- Middle body of a servo motor: it holds the stator, takes its 7.91 N m and carries off about 100 W.
- Datum: motor axis and the housing's front face, z rearward, y up. The rear face is at z 98.5 mm.
- Stator: a steel ring 76.10 to 76.14 mm across, z 23.5 to 74.5, put in from behind. It must stay gripped until both parts reach 130 °C.
- Front shield: spigot 74.96 mm across, 5.5 mm long, with an O-ring. M4 screws at (23.5, 40), (−40, 23.5), (−23.5, −40), (40, −23.5) enter 9 mm.
- Rear shield: spigot 76.46 mm across, 5.5 mm long, with an O-ring. M4 screws at (±40, 23.5), (±23.5, −40) enter 9.5 mm.
- M6 mounting bolts at (±35.4, ±35.4) need 12 mm of clear width along the outside.
- Room: 100 mm square. Dusty factory air.
- 10,000 a year.

The grip decides the material. A bore of 76 mm, 0/−0.03, makes the fit 0.10 to 0.17 mm tight. The loosest holds to about 134 °C. The tightest strains the metal by up to 0.17 / 76, or 154 MPa on average, and more in any corner. That rules out a common die casting, so I use extruded 6061-T6, sawn and bored.

The section is 89 mm square. Recesses with walls 28.2 mm from the axis leave 7.2 mm beside each bolt's centre, and their 6 mm root radius eases the stress where the wall is only 4.4 mm. Two shallow V-grooves run along the left side and two along the right.

The bore steps up toward the rear: 75, 76 and 76.5 mm. The first step stops the stator, with a relief beside it so that the ring seats fully. The last lets the stator pass the rear spigot's bore freely. Ramps lead in the O-rings. The M4 threads are 11 mm deep, beyond the screws' tips.

The part in CadQuery (millimetres):

```python
"""Housing."""

import math
import cadquery as cq

PITCH = {3: 0.5, 4: 0.7, 5: 0.8}
DRILL_POINT = 140
FLANGE_T = 9.5
PORT_FAR, PORT_NEAR = 40, 23.5  # the screws in the housing's ribs
BODY, HOUSING_END = 89, 108
HOUSING_L = HOUSING_END - FLANGE_T
RECESS, RECESS_ROOT, RIB_CHAMFER = 28.2, 6, 1.4  # the corners, which clear the mounting bolts
GROOVE_FROM, GROOVE_ROOT, GROOVE_TO, GROOVE_DEPTH = 10, 15.5, 18.5, 3.5
FRONT_BORE, STATOR_BORE, REAR_BORE, REAR_BORE_L = 75, 76, 76.5, 6
SEAT_RELIEF_W, SEAT_RELIEF_DEPTH = 1.5, 0.3  # lets the stator down onto its shoulder
SHIELD_THREAD = 11
STATOR_AT = 33


def tan(degrees):
    return math.tan(math.radians(degrees))


def both_sides(right):
    """The corners of a right half, followed by their mirror images."""
    return [*right, *[(-x, y) for x, y in reversed(right)]]


def drill_depth(size, thread):
    return thread + 2.5 * PITCH[size]


def tapped(size, thread):
    """A blind tapped hole that runs from z = 0 toward -z, with its tap drill and point."""
    core, depth = (size - PITCH[size]) / 2, drill_depth(size, thread)
    return (
        cq.Workplane("XZ")
        .polyline([(0, 0), (size / 2, 0), (size / 2, -thread), (core, -thread), (core, -depth), (0, -depth - core / tan(DRILL_POINT / 2))])
        .close()
        .revolve(360, (0, 0), (0, 1))
    )


FRONT_PORTS = [(PORT_NEAR, PORT_FAR), (-PORT_FAR, PORT_NEAR), (-PORT_NEAR, -PORT_FAR), (PORT_FAR, -PORT_NEAR)]
REAR_PORTS = [(side * x, y) for side in (1, -1) for x, y in ((PORT_FAR, PORT_NEAR), (PORT_NEAR, -PORT_FAR))]


def housing_body():
    half = BODY / 2
    groove = [(half, GROOVE_FROM, 1), (half - GROOVE_DEPTH, GROOVE_ROOT, 0.8), (half, GROOVE_TO, 0.6)]
    corner = [(half, RECESS - RIB_CHAMFER, 0.8), (half - RIB_CHAMFER, RECESS, 0.8), (RECESS, RECESS, RECESS_ROOT), (RECESS, half - RIB_CHAMFER, 0.8), (RECESS - RIB_CHAMFER, half, 0.8)]
    upper = groove + corner
    right = [(x, -y) for x, y, _ in reversed(upper)] + [(x, y) for x, y, _ in upper]
    body = cq.Workplane("XY").polyline(both_sides(right)).close().extrude(HOUSING_L)
    for radius in (RECESS_ROOT, 1, 0.8, 0.6):
        spots = [(x, y) for x, y, r in upper if r == radius]
        body = (
            body.edges("|Z")
            .filter(lambda e: any(math.dist((abs(e.Center().x), abs(e.Center().y)), spot) < 0.01 for spot in spots))
            .fillet(radius)
        )
    return body


def housing_bore_profile():
    """From the rear face to the front face."""
    rear, seat, front = REAR_BORE / 2, STATOR_BORE / 2, FRONT_BORE / 2
    ramp, stop = 1, STATOR_AT - FLANGE_T  # the ramps lead the O-rings and the stator in
    relief = seat + SEAT_RELIEF_DEPTH
    return [
        (rear + 0.4, HOUSING_L),
        (rear, HOUSING_L - ramp),
        (rear, HOUSING_L - REAR_BORE_L),
        (seat, HOUSING_L - REAR_BORE_L - ramp),
        (seat, stop + SEAT_RELIEF_W),
        (relief, stop + SEAT_RELIEF_W),
        (relief, stop),
        (front, stop),
        (front, ramp),
        (front + 0.4, 0),
    ]


bore = (
    cq.Workplane("XZ")
    .polyline([(0, HOUSING_L), *housing_bore_profile(), (0, 0)])
    .close()
    .revolve(360, (0, 0), (0, 1))
)

rear_hole = tapped(4, SHIELD_THREAD)
front_hole = rear_hole.rotate((0, 0, 0), (1, 0, 0), 180)
front_holes = cq.Workplane("XY").pushPoints(FRONT_PORTS).eachpoint(lambda loc: front_hole.val().moved(loc), True)
rear_holes = (
    cq.Workplane("XY", origin=(0, 0, HOUSING_L))
    .pushPoints(REAR_PORTS)
    .eachpoint(lambda loc: rear_hole.val().moved(loc), True)
)

result = housing_body().cut(bore).cut(front_holes).cut(rear_holes)
```
